Eight upright lamps stand round a central mast on a mobile robot. This piece is the mast's shaft, between two end flanges.

1. The flanges' outer faces are 992 mm apart. Each flange is 15 mm thick aluminium, with a round seat for the shaft on its inner side, 100.3 mm wide and 5 mm deep.
2. Mirrors surround the shaft, with their backs 72 mm from its axis.
3. Three leads of 3 to 5 mm run up inside.
4. In a van, 300 N pushes sideways 1.07 m above the lower flange.
5. Weight counts, as the shaft is high on a narrow machine.
6. It stands in strong 254 nm ultraviolet light and the lamps' warmth.

One per robot, 300 a year.

Ultraviolet light rules out plastics, and the flanges ask for a metal that welds to aluminium. A drawn 6061-T6 tube, sawn to length, needs no other work. An extruded one can be more than 0.3 mm oversize, and would then not enter the seats.

The seats set the outside at 100 mm, with 0.3 mm of play for the weld's fit-up. Its length follows from the flanges: 992 - 2 x 15 + 2 x 5 = 972 mm.

The wall is the free choice. At 3 mm the section modulus is 21,500 mm³, and 321 N m at the foot gives 15 MPa, far below what 6061 keeps beside a weld. A thinner wall would also carry this, but is easier to burn through when it is welded to a 15 mm flange. The shaft weighs 2.4 kg, against 7 kg in steel, and its 94 mm bore leaves ample room for the leads.

The part in CadQuery (millimetres):

```python
"""Mast, upright about the z axis.

z = 0 is the floor; the flanges' outer faces are at z = 630 and z = 1622.
"""

import cadquery as cq

WALL = 3  # of the robot's hood, whose top round the lamps is at PLATFORM_Z; the lower flange starts level with its underside
PLATFORM_Z = 633
CAP_Z = 1622
MAST_D = 100
MAST_WALL = 3
MAST_SEAT = 5
FLANGE_T = 15
FOOT_Z = PLATFORM_Z - WALL

outside = MAST_D
inside = MAST_D - 2 * MAST_WALL
start = FOOT_Z + FLANGE_T - MAST_SEAT
end = CAP_Z - FLANGE_T + MAST_SEAT

result = (
    cq.Workplane("XY")
    .workplane(offset=start)
    .circle(outside / 2)
    .circle(inside / 2)
    .extrude(end - start)
)
```
